Each weighing tray of a delivery robot floats on four bar load cells, and this part carries the cells from leg to leg. The datum is the underside of the tray, at its middle. The legs' inner faces are 200 mm to each side. The cells, 55 mm long and 12.7 square, lie fore and aft with their undersides 6 mm below the datum. Their fixed M5 ends are 135 mm to each side, 53 and 87 mm behind the middle; their free ends point outward, 13 and 127 mm behind. A free end may sink 0.4 mm; it gets 305 N when a guest leans on the middle of the tray's front edge, and about twice that at a corner. Leg brackets bear from below, 11 mm under the datum, with two M4 screws each, 176 mm to each side and 22 apart. Depending on the tray's height, their middle is 27, 69 or 102 mm behind. A lead comes up between the right bracket's screws, 184 mm from the middle, through a 16 mm bush. The tray needs 3 mm of air. A glued cap, 2 mm thick, shuts each end of the carrier. Yearly: 6,000.

Everything the cells need runs straight across the robot, so one profile can hold it. At 6,000 a year a die for 6061 pays, and each piece is then sawn to 391 mm, milled along its ridges and drilled in a jig.

The profile is a shallow channel, 140 mm wide and 8 high, with a 4 mm floor. Two ridges, 1 mm high and 11 wide, are the seats of the cells' fixed ends. Two more run under the free ends and are 0.4 mm lower than the seats. They are to stop an overloaded cell, but can't be trusted as extruded: the steps and the flatness of so wide a floor vary by a few tenths of a millimetre, as much as the gap itself. So the die must leave 0.5 mm more on all four ridges. They are then milled to the drawn heights in one clamping that doesn't press the floor flat, with the stops 0.3 to 0.4 mm under the seats, never more. The outer lips end 3 mm under the tray, and leads lie on the floor between the ridges.

The legs lean, so the brackets meet the carrier at another place for each tray height. I drill all three sets of M4 threads and all three 16 mm cable holes in every piece, and one part serves all trays.

Its length leaves 4.5 mm at each leg, and 2.5 mm once the cap is on.

The part in OpenSCAD (millimetres):

```openscad
// Tray carrier. An extruded channel from leg to leg. It carries the load cells and the tray's lead, and stops each cell near its rated load; its lips stay clear of the pan.

$fn = 96;
eps = 0.01;

SIDES = [1, -1];  // the robot's left and right

function four(x, y, at = [0, 0]) = [for (j = [-1, 1], i = SIDES) at + [i * x, j * y]];

THIN = 2.5;
CLEAR_5 = 5.5;  // clearance hole
LEAN = 9;
ARCH_Y = 24;
ARCH_Z = 380;
INNER_X = 200;
FRAME_X = INNER_X + THIN;
HOLE_ROWS = [400, for (z = [455:70:875]) z];
LIMITER = [9.5, 6.5, THIN + 0.1];  // an oval steel sleeve in each screw hole of the liners
SEAT_X = FRAME_X - LIMITER[2];  // where the trays' brackets bear
TRAY_ROWS = [for (k = [0, 4, 7]) HOLE_ROWS[k]];
CARRIER_L = 391;
CARRIER_W = 140;
CARRIER_H = 11;
CARRIER_FLOOR = 4;
CARRIER_LIP = 4;
FLOAT_GAP = 3;
CELL_PITCH = 40;
CELL_X = 135;
CELL_Y = 37;
CELL_FEET = four(CELL_X, CELL_Y - CELL_PITCH / 2, [0, CARRIER_W / 2]);
// ridges in the carrier: seats for the cells, and overload stops under their free ends
CELL_RISE = 1;
CELL_SEAT = 11;
STOP_GAP = 0.4;
STOP_W = 6;
CELL_Z = CARRIER_FLOOR - CARRIER_H + CELL_RISE;
BRACKET_X = 24;
BRACKET_PAIR = 11;
CARRIER_PORT_X = -184;
PORT_D = 16;

// Upright holes.
module holes(points, d, z0, z1) {
    for (p = points)
        translate([p[0], p[1], z0 - eps])
            cylinder(d = d, h = z1 - z0 + 2 * eps);
}

// Where the frame's middle is at a height.
function row_y(z) = ARCH_Y + (z - ARCH_Z) * tan(LEAN);
function tray_y(row) = round(row_y(row) * 10) / 10;

DUCT_FLOOR = CARRIER_FLOOR - CARRIER_H;
STOP_END = CARRIER_LIP + STOP_W;
SEAT_Y = CELL_FEET[0][1];
CARRIER_SIDE = [[0, -FLOAT_GAP], [0, 2 - CARRIER_H], [2, -CARRIER_H]];
CARRIER_EDGE = concat(
    [
        [SEAT_Y + CELL_SEAT / 2, DUCT_FLOOR],
        [SEAT_Y + CELL_SEAT / 2, CELL_Z],
        [SEAT_Y - CELL_SEAT / 2, CELL_Z],
        [SEAT_Y - CELL_SEAT / 2, DUCT_FLOOR],
        [STOP_END, DUCT_FLOOR],
        [STOP_END, CELL_Z - STOP_GAP],
        [CARRIER_LIP, CELL_Z - STOP_GAP],
        [CARRIER_LIP, -FLOAT_GAP]
    ],
    CARRIER_SIDE
);
CARRIER_SECTION = concat(
    CARRIER_EDGE,
    [for (k = [len(CARRIER_EDGE) - 1:-1:0]) [CARRIER_W - CARRIER_EDGE[k][0], CARRIER_EDGE[k][1]]]
);

// The arch leans, so each tray takes its brackets at another place. At the rows between, a tray takes the nearest place, and stands up to 20 out of line.
function carrier_screws(row) = four(SEAT_X - BRACKET_X, BRACKET_PAIR, [0, tray_y(row)]);

module carrier() {
    difference() {
        rotate([90, 0, 90])
            linear_extrude(height = CARRIER_L, center = true)
                polygon(CARRIER_SECTION);
        holes(CELL_FEET, CLEAR_5, -CARRIER_H, 0);
        holes([for (row = TRAY_ROWS, p = carrier_screws(row)) p], 4, -CARRIER_H, 0);
        holes([for (row = TRAY_ROWS) [CARRIER_PORT_X, tray_y(row)]], PORT_D, -CARRIER_H, 0);
    }
}

carrier();
```
